Two rotary switches on a cooler's control plate, for pump and swing, each need something to turn them by. That makes 60,000 a year.

Heights are from the plate's face. The switch spindle is 6 mm thick with a flat, 4.5 mm across it, and ends 11 mm above the face. The flat begins 2 mm below the face. The spindle comes up through a 12 mm hole in the plate. The switch turns 45 degrees between two detents.

Position marks on the plate start 22.5 mm from the spindle's axis and must stay visible. The user should feel and see which way it points, also with wet hands. It goes on last, by hand, without tools, and must neither wobble nor fall off. It shouldn't rub on the plate.

Wet fingers need something to grip, so a bar 10 mm wide and 35 mm long stands across a 42 mm disc and also shows the position. The disc ends 1.5 mm short of the marks. Its underside runs 0.6 mm above the plate, and the bar's top is 13 mm above it.

It is moulded in ABS, which gives a clean visible face. A solid bar would sink as it cools, so the knob is cored from behind to a 1.6 mm wall.

A central boss, 8.8 mm across at its mouth, reaches 2 mm into the plate's hole and takes the spindle in a flatted bore with 0.2 mm of play. Three small ribs at the bottom of the bore bite 0.15 mm into the fit over the last 2.8 mm, so the knob pushes on by hand and holds without a screw. The ribs run on lower and slimmer toward the mouth, which stops it rocking.

A fully round boss is too wide for the bar near its top: from 9.4 to 11.5 mm above the plate's face it bulges out of both flanks, by up to 0.18 mm, and spoils the visible face. So the boss is trimmed on both sides to end inside the bar's walls. The flanks stay flat, with at least 1.35 mm of wall between them and the bore.

The part in CadQuery (millimetres):

```python
"""Knob. Height 0 lies 6 mm below the plate's face."""

from math import radians, sqrt, tan
import cadquery as cq

DRAFT = 1
RIB_DRAFT = 0.7
LAND, CRUSH = 2.8, 0.15  # length of the push-on seat, and how far its ribs bite
KNOB = 42
KNOB_BASE = 6.6
KNOB_TOP = 19
SPINDLE = 6
SPINDLE_FLAT = 4.5


def block(length, width, start, end, radius, draft=DRAFT):
    """A rectangle at height start, drawn in by the draft on its way to height end."""
    section = cq.Sketch().rect(length, width).vertices().fillet(radius)
    return cq.Workplane("XY", origin=(0, 0, start)).placeSketch(section).extrude(end - start, taper=draft)


def post(diameter, start, end, draft=DRAFT):
    radius, other = diameter / 2, diameter / 2 - abs(end - start) * tan(radians(draft))
    return (
        cq.Workplane("XZ")
        .polyline([(0, start), (radius, start), (other, end), (0, end)])
        .close()
        .revolve(360, (0, 0, 0), (0, 1, 0))
    )


def flatted(diameter, across, height):
    """The section of a shaft with one flat, which faces +y."""
    radius = diameter / 2
    flat = across - radius
    corner = sqrt(radius**2 - flat**2)
    return (
        cq.Workplane("XY", origin=(0, 0, height))
        .moveTo(corner, flat)
        .threePointArc((0, -radius), (-corner, flat))
        .close()
    )


def socket(diameter, across, mouth, floor):
    """The room for a pushed-in end: a straight land at the floor, and a drafted lead-in."""
    land = floor - LAND
    growth = 2 * (land - mouth) * tan(radians(RIB_DRAFT))
    lead_in = cq.Solid.makeLoft(
        [
            flatted(diameter + growth, across + growth, mouth).val(),
            flatted(diameter, across, land).val(),
        ],
        True,
    )
    return flatted(diameter, across, land).extrude(LAND).union(cq.Workplane(obj=lead_in))


def knob_body(diameter, inset):
    return (
        post(diameter - 2.2 * inset, KNOB_BASE, KNOB_BASE + 5 - inset)
        .faces(">Z")
        .edges()
        .chamfer(2.5 - inset / 2)
        .union(block(10 - 2 * inset, diameter - 7 - 2 * inset, KNOB_BASE, KNOB_TOP - inset, 3 - inset, 3))  # grip bar
        .faces(">Z")
        .edges()
        .fillet(2 - inset)
    )


part = (
    knob_body(KNOB, 0)
    .cut(knob_body(KNOB, 1.6))
    .union(
        post(8.8, 4, KNOB_TOP - 1.5, -RIB_DRAFT)
        .intersect(block(10, KNOB - 7, 4, KNOB_TOP, 3, 3))  # trims the boss to end inside the grip bar's walls
    )
    .cut(socket(SPINDLE + 0.2, SPINDLE_FLAT + 0.2, 4, KNOB_TOP - 2))  # for a 6 mm flatted spindle
)
for turn, face in ((0, SPINDLE_FLAT - SPINDLE / 2), (120, SPINDLE / 2), (240, SPINDLE / 2)):
    for rib in (
        post(1, KNOB_TOP - 2, KNOB_TOP - 2 - LAND, 0),  # a rib that the spindle's tip crushes
        post(1 - 2 * CRUSH + 0.1, KNOB_TOP - 2 - LAND, 6, 0.5),  # it runs on lower, so that the knob doesn't rock
    ):
        part = part.union(rib.translate((0, face - CRUSH + 0.5, 0)).rotate((0, 0, 0), (0, 0, 1), turn))

result = part
```
